This is the heavy lower body of a bench vibratory feeder. Heights count from its underside, angles anticlockwise from +x; mm.

- At least 6 kg, to steady a bowl shaken at 100 Hz; 200 a year, indoors.
- Magnet, 700 N peak: seated at height 58; four M6x35 screws from below at x ±16.5, y ±24, reaching 10 into it.
- Spring packs at 60, 180, 300°: seat centres at radius 65, height 47.9, 10.1 clockwise of the radial line. Seats face clockwise, tilted 20° up. Two M6 each, ±6.5 radially, 14.5 deep; pack ends 9 below centre.
- Feet: 20 across, M6x10 studs, 130 circle, 90, 210, 330°, shoulders at height 11.
- Shell: bore 170, lower edge at height 1; M5 at 30, 150, 270°, height 26.
- At 120°: upright M12x1.5 cable gland, radius 69; M5 bonding screw 25 anticlockwise, height 9.5.
- M4 earth screws: 143°, radii 60 and 73.

Mass decides the material. The shell's bore limits the diameter, and a disc of 169.6 × 38 mm holds 0.86 litres, about 6 kg in grey iron before arms and pockets. It is sand cast, since the shape needs only a simple pattern and 2 degree draft.

A hub with three arms rises 20 mm from the disc to the magnet's seat at 58. The spring seats are milled into the arms' clockwise flanks. Each has a ledge 9 mm below its centre, so the pack stands square before it is bolted, and threads 17 mm deep for the 14.5 mm reach.

Wells 34 mm deep leave 24 mm under the magnet's screws, which then reach about 10 mm into it. Pockets 11 mm deep take the feet. A 171 mm sill, 1 mm high, carries the shell.

The gland's thread sits in an 8 mm ledge, with a chute below for the cable and a niche above for the gland. The bonding screw has its own bay, and the earth screws a raised pad.

The part in FreeCAD (millimetres):

```python
"""Base."""

import FreeCAD as App
import Part
from FreeCAD import Vector
from math import atan2, cos, degrees, radians, sin, sqrt, tan

X, Y, Z = Vector(1, 0, 0), Vector(0, 1, 0), Vector(0, 0, 1)
CLEAR = {3: 3.4, 4: 4.5, 5: 5.5, 6: 6.6, 8: 9}      # clearance holes
PITCH = {3: 0.5, 4: 0.7, 5: 0.8, 6: 1, 8: 1.25, 12: 1.5}
MOUTH = 0.4                                         # lead-in of a tapped hole
BASE_Z = 4
WRAP_Z = 5
PACK_ANGLES = (60, 180, 300)
PACK_R, PACK_Z, LEAN = 65, 95, 20
LEAF_T = 2.5
LEAF_FREE = 70
GRIP_L = 18
SPACER_T = 1
TRIM_ROOM = 2.5
BOLT_X = (-6.5, 6.5)
BOLT_SPAN = LEAF_FREE + GRIP_L
LAYER_T = SPACER_T + LEAF_T
TRIM_Z = SPACER_T + 2 * LAYER_T
PACK_T = TRIM_Z + TRIM_ROOM
SEAT_IN, SEAT_LEDGE, SEAT_CORNER, SEAT_DEPTH = 20, GRIP_L / 2, 10, 16
HUB_R, ARM_R, ARM_W, ARM_CORNER = 45, 80, 44, 5
DRAFT, CAST_FILLET = 2, 3
BASE_D, BASE_H, BASE_ARM_H, BASE_CHAMFER = 169.6, 38, 20, 1
BASE_TOP = BASE_H + BASE_ARM_H
SILL_D, SILL_H = 171, WRAP_Z - BASE_Z               # the wrap stands on this step, which also keeps the cable from under its edge
RECESS_D, RECESS_H = 94, 10
FOOT_ANGLES, FOOT_CIRCLE = (90, 210, 330), 130
FOOT_H = 15
FOOT_POCKET = 26
WELL_D, WELL_H = 11, 34                             # wells of the screws that pull the magnet down on the base
CABLE_ANGLE, GLAND_R = 120, 69
LEDGE_LOW, LEDGE_HIGH, CHUTE_W, NICHE_W = 18, 26, 18, 26
BAY_R, BAY_W, BAY_H, BAY_CORNER = 70, 40, 17, 6.5   # bay of the bonding screw
BOND_SIDE, BOND_H = 25, 9.5
PAD_ANGLE, PAD_R, PAD_W, PAD_H = 143, (60, 73), 12, 3.5      # bare pad of the two earth screws
STACK = 36
BAR_W = 12
PULL_X = 16.5
BAR_Y = (STACK + BAR_W) / 2
EDGE = 0.5
WRAP_SCREW_ANGLES = (270, 30, 150)
WRAP_SCREW_Z = 30


def polar(r, angle):
    return r * cos(radians(angle)), r * sin(radians(angle))


def place(x=0, y=0, z=0, axis=Z, angle=0):
    return App.Placement(Vector(x, y, z), App.Rotation(axis, angle))


def radial(r, angle, z, side=0):
    """A place whose z points away from the centre line, with y up."""
    return place(angle=angle) * place(r, side, z, Y, 90) * place(angle=90)


def pack(angle):
    """The middle of a spring pack: x radial, y up the leaves, z square to them."""
    return place(angle=angle) * place(PACK_R, 0, PACK_Z, X, 90 - LEAN)


def lower_seat(angle):
    return pack(angle) * place(0, -BOLT_SPAN / 2, -PACK_T / 2)


BASE_SEATS = [place(0, 0, -BASE_Z) * lower_seat(a) for a in PACK_ANGLES]
PULL_AT = [(x, y) for y in (-BAR_Y, BAR_Y) for x in (-PULL_X, PULL_X)]
FEET_AT = [polar(FOOT_CIRCLE / 2, a) for a in FOOT_ANGLES]
EARTH_SPOTS = [polar(r, PAD_ANGLE) for r in PAD_R]
SEAT_TAP, FOOT_TAP, WRAP_TAP, BOND_TAP, EARTH_TAP = (6, 17, 20), (6, 12, 15), (5, 12, 15), (5, 10, 13), (4, 8, 10.5)


def turned(points):
    """A solid of revolution about Z from (radius, height) points."""
    points = [Vector(r, 0, z) for r, z in points]
    face = Part.Face(Part.makePolygon(points + points[:1]))
    return face.revolve(Vector(0, 0, 0), Z, 360)


def line(x1, y1, x2, y2):
    return Part.LineSegment(Vector(x1, y1, 0), Vector(x2, y2, 0)).toShape()


def arc(x, y, r, start, end):
    points = [Vector(x, y, 0) + Vector(*polar(r, a), 0) for a in (start, (start + end) / 2, end)]
    return Part.Arc(*points).toShape()


def slot(x1, x2, r):
    """Outline of a slot along X, its ends centred on x1 and x2."""
    return Part.Wire([arc(x2, 0, r, -90, 90), line(x2, r, x1, r), arc(x1, 0, r, 90, 270), line(x1, -r, x2, -r)])


def rounded_box(length, width, height, corner, at):
    box = Part.makeBox(length, width, height, at)
    return box.makeFillet(corner, [e for e in box.Edges if e.BoundBox.ZLength > height / 2])


def tapped_hole(where, size, thread, depth):
    """A blind thread into -z of where, with the tap drill's hole and point below it."""
    core = (size - PITCH[size]) / 2
    hole = turned([(0, 0), (0, -depth - core * tan(radians(20))), (core, -depth), (core, -thread), (size / 2, -thread), (size / 2, -MOUTH),
                   (size / 2 + MOUTH, 0)])
    return hole.transformed(where.toMatrix())


def spider(inset=0):
    """Outline of hub and three arms, before the spring seats are cut into the clockwise flanks."""
    hub, tip, half = HUB_R - inset, ARM_R - inset, ARM_W / 2 - inset
    root, nose = ARM_CORNER + inset, ARM_CORNER - inset
    # centres of the corners between arm and hub, and at the arm's end
    root_y, nose_y = half + root, half - nose
    root_x = sqrt((hub + root) ** 2 - root_y ** 2)
    nose_x = sqrt((tip - nose) ** 2 - nose_y ** 2)
    root_a, nose_a = degrees(atan2(root_y, root_x)), degrees(atan2(nose_y, nose_x))
    arm = [
        arc(root_x, -root_y, root, 180 - root_a, 90),
        line(root_x, -half, nose_x, -half),
        arc(nose_x, -nose_y, nose, -90, -nose_a),
        arc(0, 0, tip, -nose_a, nose_a),
        arc(nose_x, nose_y, nose, nose_a, 90),
        line(nose_x, half, root_x, half),
        arc(root_x, root_y, root, -90, root_a - 180),
        arc(0, 0, hub, root_a, 120 - root_a),
    ]
    return Part.Wire([e.rotated(Vector(0, 0, 0), Z, a) for a in PACK_ANGLES for e in arm])


def seat_pocket(seat):
    """What the cutter takes from an arm: the seat, and the ledge that squares the pack."""
    pocket = rounded_box(60, 50, SEAT_DEPTH, SEAT_CORNER, Vector(-SEAT_IN, -SEAT_LEDGE, 0))
    return pocket.transformed(seat.toMatrix())


def base_casting():
    """The grey iron counter-mass before its seats and holes."""
    rim = BASE_D / 2
    lean = tan(radians(DRAFT))
    casting = turned([(0, RECESS_H), (RECESS_D / 2 - RECESS_H * lean, RECESS_H), (RECESS_D / 2, 0), (rim, 0), (rim, BASE_H), (0, BASE_H)])
    casting = casting.makeFillet(CAST_FILLET, [e for e in casting.Edges if abs(e.CenterOfMass.z - RECESS_H) < 1e-3])
    arms = Part.makeLoft([spider(), spider(BASE_ARM_H * lean).translated(Vector(0, 0, BASE_ARM_H))], True, True)
    arms.translate(Vector(0, 0, BASE_H))
    pad = Part.makeLoft([slot(*PAD_R, PAD_W / 2), slot(*PAD_R, PAD_W / 2 - PAD_H * lean).translated(Vector(0, 0, PAD_H))], True, True)
    pad = pad.transformed(place(0, 0, BASE_H, Z, PAD_ANGLE).toMatrix())
    casting = casting.multiFuse([arms, pad]).removeSplitter()
    # feet of the arms and the pad, without the rim
    deck = [e for e in casting.Edges if abs(e.CenterOfMass.z - BASE_H) < 1e-3 and e.Length < BASE_D]
    return casting.makeFillet(CAST_FILLET, deck)


base = base_casting()
base = base.makeChamfer(BASE_CHAMFER, [e for e in base.Edges if abs(e.CenterOfMass.z - BASE_H) < 1e-3 and e.Length > 3 * BASE_D])
sill = turned([(BASE_D / 2 - 1, 0), (SILL_D / 2 - EDGE, 0), (SILL_D / 2, EDGE), (SILL_D / 2, SILL_H), (BASE_D / 2 - 1, SILL_H)])
base = base.fuse(sill).removeSplitter()
for seat in BASE_SEATS:
    base = base.cut(seat_pocket(seat))
    for x in BOLT_X:
        base = base.cut(tapped_hole(seat * place(x), *SEAT_TAP))

# pockets of the feet
for x, y in FEET_AT:
    base = base.cut(Part.makeCylinder(FOOT_POCKET / 2, FOOT_H - BASE_Z, Vector(x, y, 0)))
    base = base.cut(tapped_hole(place(x, y, FOOT_H - BASE_Z, X, 180), *FOOT_TAP))

# screws of the magnet
for x, y in PULL_AT:
    base = base.cut(Part.makeCylinder(WELL_D / 2, WELL_H, Vector(x, y, 0)))
    base = base.cut(Part.makeCylinder(CLEAR[6] / 2, BASE_TOP, Vector(x, y, 0)))

# cable entry: chute below, niche above, the gland's M12 x 1.5 in the ledge between them
entry = place(angle=CABLE_ANGLE).toMatrix()
chute = Part.Face(slot(GLAND_R, GLAND_R + 60 - CHUTE_W, CHUTE_W / 2)).extrude(Vector(0, 0, LEDGE_LOW))
base = base.cut(chute.transformed(entry))
niche = Part.Face(slot(GLAND_R, GLAND_R + 60 - NICHE_W, NICHE_W / 2)).extrude(Vector(0, 0, BASE_H - LEDGE_HIGH))
niche.translate(Vector(0, 0, LEDGE_HIGH))
base = base.cut(niche.transformed(entry))
base = base.cut(Part.makeCylinder(12 / 2, BASE_H, Vector(*polar(GLAND_R, CABLE_ANGLE), 0)))

# bay of the bonding screw
bay = rounded_box(30, BAY_W + BAY_CORNER, BAY_H, BAY_CORNER, Vector(BAY_R, -BAY_CORNER, 0))
base = base.cut(bay.transformed(entry))
base = base.cut(tapped_hole(radial(BAY_R, CABLE_ANGLE, BOND_H, BOND_SIDE), *BOND_TAP))

# threads of the earth screws and the wrap
for x, y in EARTH_SPOTS:
    base = base.cut(tapped_hole(place(x, y, BASE_H + PAD_H), *EARTH_TAP))
for a in WRAP_SCREW_ANGLES:
    base = base.cut(tapped_hole(radial(BASE_D / 2, a, WRAP_SCREW_Z - BASE_Z), *WRAP_TAP))

result = base.removeSplitter()
Part.show(result)
```
